The operator runs a die casting machine from a panel of 36 switches, buttons and lamps beside its sliding door. This housing holds the panel on the fixed platen's side.

Sizes run from the closed door's edge, the floor and the platen's side:
- Room: 0 to 230 mm across, 455 to 1,460 mm high. The door rail's bracket starts at the top limit.
- Its front must lie flush with the door's, 170 mm out.
- Panel: 194 mm wide about 111.5 mm across, from 717 to 1,362 mm high, held by four M5 screws at 26.5 and 196.5 mm across, 819.5 and 1,259.5 mm high.
- Contacts and wires behind the panel fill 130 mm of width, from 738 to 1,341 mm high.
- A 3 mm back plate, cut to match, will be welded on against the platen.
- An M18 switch must face the door's edge at 1,410 mm height, 146 mm out.
- Two cables, 8 and 6.5 mm thick, leave at the foot.
- 60 a year; dust and splashes.

This is a shallow box, open toward the platen, so I fold it from one 3 mm S235 sheet. Laser cutting and folding need no tools of their own at 60 a year, and the corners are relieved for the bends.

Folding alone leaves an 8 mm notch at each front corner, which would open about 5 mm wide into the box, and a 0.4 mm slit that runs back from it along the edge. Both would let in dust and splashes. So an 8 mm cube of steel is welded into each notch, the four slits are welded shut over their whole length, and the welds are ground flush with the bends before painting.

It is 215 mm wide and 898 mm high, and starts 4 mm from the door's edge. The sides are 167 mm deep, which makes 170 mm with the back plate.

The front has an opening of 148 x 610 mm. The wired panel passes through it with 9 mm to spare at each side and about 4 mm at top and bottom, so it can be wired on the bench and put in whole. A border of 33 mm remains beside the opening for the four M5 threads.

The door side has an 18.5 mm hole for the switch. In the foot are two 16 mm holes for snap-in cable glands, 70 mm behind the front.

CAD program (build123d, mm):

```python
"""Button column."""

from functools import cache
from math import acos, sin, tan
from build123d import *

def pairs(u, v):
    """The four places at plus and minus u, v."""
    return [(a * u, b * v) for a in (-1, 1) for b in (-1, 1)]


def mid(span):
    return (span[0] + span[1]) / 2


def size(span):
    return span[1] - span[0]


def rect(us, vs, r=0):
    """Corners of a rectangle; a single number is a half width."""
    (u0, u1), (v0, v1) = (s if isinstance(s, (tuple, list)) else (-s, s) for s in (us, vs))
    return [(u0, v0, r), (u1, v0, r), (u1, v1, r), (u0, v1, r)]


def grid(us, vs):
    return [(u, v) for u in us for v in vs]


T3 = 3.04
SIDES = (-1, 1)  # the signs of two opposite edges
AXIS_Z = 940
PLATEN_Y, PLATEN_Z = 550, 520  # half width, half height
GUARD_Y = 720
COLUMN_X, COLUMN_Z = (4, 219), (562, AXIS_Z + PLATEN_Z)
PANEL_Z = (717, 1362)
PANEL_SCREWS = pairs(85, 220)
DOOR_SWITCH_AT = (696, 1410)
COLUMN_GLANDS_X = (0, 60)
COLUMN_GLAND_IN = 70
WHITE = "#eef1f0 paint"
S235 = "mild steel S235"
ADD = Mode.ADD
CUT = Mode.SUBTRACT
WAYS = {"+X": (1, 0, 0), "-X": (-1, 0, 0), "+Y": (0, 1, 0), "-Y": (0, -1, 0), "+Z": (0, 0, 1), "-Z": (0, 0, -1)}
CENTRE = [(0, 0)]


def shifted(places, by):
    return [(u + by[0], v + by[1]) for u, v in places]


def square_to(axis, level):
    return {"X": Plane.YZ.offset(level), "Y": Plane.XZ.offset(-level), "Z": Plane.XY.offset(level)}[axis]


def outline(points):
    """A face through corners (u, v) or (u, v, radius)."""
    corners = []
    for before, here, after in zip([points[-1], *points], points, [*points[1:], points[0]]):
        p = Vector(*here[:2])
        if len(here) < 3 or not here[2]:
            corners.append([p])
            continue
        a, b = (Vector(*before[:2]) - p).normalized(), (Vector(*after[:2]) - p).normalized()
        half = acos(a.dot(b)) / 2
        reach = here[2] / tan(half)
        corners.append([p + a * reach, p + (a + b).normalized() * (here[2] / sin(half) - here[2]), p + b * reach])
    edges = []
    for here, after in zip(corners, [*corners[1:], corners[0]]):
        if len(here) == 3:
            edges.append(Edge.make_three_point_arc(*here))
        if (after[0] - here[-1]).length > 1e-6:
            edges.append(Edge.make_line(here[-1], after[0]))
    return Face(Wire(edges))


def prism(axis, shape, a, b, mode=ADD):
    """Sketches a face or its corners square to the axis, and extrudes it from a to b."""
    with BuildSketch(square_to(axis, min(a, b))) as sketch:
        add(shape if isinstance(shape, Face) else outline(shape))
    extrude(sketch.sketch, amount=abs(b - a), dir=WAYS["+" + axis], mode=mode)


def block(xs, ys, zs, mode=ADD, r=0):
    prism("Z", rect(xs, ys, r), *(zs if isinstance(zs, (tuple, list)) else (-zs, zs)), mode)


def boss(axis, d, a, b, places=CENTRE, mode=ADD):
    with BuildSketch(square_to(axis, min(a, b))) as sketch:
        with Locations(*places):
            Circle(d / 2)
    extrude(sketch.sketch, amount=abs(b - a), dir=WAYS["+" + axis], mode=mode)


def holes(axis, d, a, b, places=CENTRE):
    boss(axis, d, a, b, places, CUT)


def folded(path, t):
    """The section of a sheet that lies to the left of the path, bent at an inside radius of 1.25 thicknesses, or at a point's own."""
    points, insides = [Vector(*p[:2]) for p in path], [p[2] if len(p) > 2 else 1.25 * t for p in path]
    ways = [(b - a).normalized() for a, b in zip(points, points[1:])]
    near, far = [], []
    for p, r, a, b in zip(points, insides, [ways[0], *ways], [*ways, ways[-1]]):
        q = p + Vector(-a.Y - b.Y, a.X + b.X) * (t / (1 + a.dot(b)))
        turn = a.cross(b).Z
        radii = (0, 0) if abs(turn) < 1e-9 else (r + t, r) if turn > 0 else (r, r + t)
        near.append((p.X, p.Y, radii[0]))
        far.append((q.X, q.Y, radii[1]))
    return near + far[::-1]


def tray(w, h, depth, t, bottom=True):
    """A sheet on z = 0 with its edges folded up, relieved at the corners; the flange at -y may be left off."""
    x, y, relief = w / 2, h / 2, 2.75 * t
    prism("Y", folded([(-x, depth), (-x, 0), (x, 0), (x, depth)], t), relief - y, y - relief)
    prism("X", folded([(-y, depth), (-y, 0), (y, 0), (y, depth)][not bottom:], t), relief - x, x - relief)
    for s in SIDES:
        block((s * x, s * (x - t)), y - t - 0.4, (relief, depth))
        if bottom or s > 0:
            block(x - 0.4, (s * y, s * (y - t)), (relief, depth))


def welded_corners(w, h, depth, t):
    """What closes a tray's corners: a cube in each notch and a weld along each slit, ground flush with the bends."""
    x, y, relief = w / 2, h / 2, 2.75 * t
    with BuildPart() as p:
        block(x, y, (0, depth))
        fillet(p.faces().sort_by(Axis.Z)[0].edges(), 2.25 * t)  # the bends' outside radius
        block(x - t, y - t, (relief, depth), CUT)
        block(x - relief, h, depth, CUT)  # only the four corners stay
        block(w, y - relief, depth, CUT)
    return p.part


PIECES = {}


def listed(name, shape, **entry):
    PIECES[name] = entry
    shape.label = name
    return shape


def piece(**entry):
    """Lists what make_button_column() builds as the piece "Button column"."""
    def wrap(function):
        word = function.__name__.removeprefix("make_")
        folder = {} if "bought" in entry else {"folder": word}
        return cache(lambda: listed(word.replace("_", " ").capitalize(), function(), **folder, **entry))
    return wrap


def made(material, finish, **more):
    return piece(material=material, finish=finish, **more)


@made(S235, WHITE)
def make_button_column():
    """z = 0 is its front; it is open toward the platen. The origin is the middle of the front, 111.5 mm from the door's edge
    and 1,011 mm above the floor; x runs toward the door, and y up."""
    panel = (0, mid(PANEL_Z) - mid(COLUMN_Z))
    with BuildPart() as p:
        box = size(COLUMN_X), size(COLUMN_Z), GUARD_Y - PLATEN_Y - T3, T3
        tray(*box)
        add(welded_corners(*box))  # against dust and splashes
        block(74, (panel[1] - 305, panel[1] + 305), (0, T3), CUT, r=6)
        holes("Z", 5, 0, T3, shifted(PANEL_SCREWS, panel))
        holes("X", 18.5, 0, 200, [(DOOR_SWITCH_AT[1] - mid(COLUMN_Z), GUARD_Y - DOOR_SWITCH_AT[0])])
        holes("Y", 16, 0, -500, grid([-x for x in COLUMN_GLANDS_X], [COLUMN_GLAND_IN]))
    return p.part


result = make_button_column()
```
